- Stiffens the free edge of a 4 mm aluminium deck that carries lift fans. Four decks a year, one free edge each.
- Datum: the deck's underside, at the middle of that edge.
- The deck has seven 6.6 mm holes for M6, 17 mm in from the edge, 142 mm apart and centred on the datum.
- The deck rests on two beams whose inner faces are 900 mm apart. Anything that hangs below the deck must fit between them.
- Fan nozzles hang under the deck from 38 mm in from the edge.
- The nearest row of fans pulls up with 300 N in all, spread over the span. In a hard landing it presses down with 1 kN.
- Outdoors, dry, with constant vibration from the fans.

A 40 mm strip of the bare 4 mm edge has a second moment of only 213 mm⁴. An angle of 30 x 30 x 3 mm has 14,600 mm⁴, nearly seventy times as much, and it is a stock section.

Suppose the rib alone carries the landing load: 1,000 N × 0.9/8 = 113 N m. At the middle screw hole this gives about 172 MPa at the tip of the hanging leg. 6061-T6 yields at about 240 MPa. In flight the edge rises by a little under 3 mm at most.

One leg lies flat under the deck and ends 8 mm short of the nozzles. The other hangs down at the very edge. Sawn to 890 mm, the rib clears each beam by 5 mm. Seven 6.6 mm holes match the deck, so the two bend as one. It is drilled in a jig and powder coated.

The model, in CadQuery:

```python
"""Deck rib. Stiffens a deck's free inner edge between the beams. z = 0 lies on the deck's underside, and z points away from it."""

import cadquery as cq

M6_HOLE = 6.6
RIB, RIB_T, RIB_L, RIB_BOLT_X, RIB_BOLT_PITCH = 30, 3, 890, 17, 142  # angle under the inner edge
RIB_BOLTS = [(RIB_BOLT_X, k * RIB_BOLT_PITCH) for k in range(-3, 4)]

rib = (
    cq.Workplane("YZ")
    .polyline([(0, 0), (RIB, 0), (RIB, RIB_T), (RIB_T, RIB_T), (RIB_T, RIB), (0, RIB)])
    .close()
    .extrude(RIB_L / 2, both=True)
    .copyWorkplane(cq.Workplane("XY"))
    .pushPoints([(along, across) for across, along in RIB_BOLTS])
    .circle(M6_HOLE / 2)
    .cutBlind(RIB_T)
)

result = rib
```
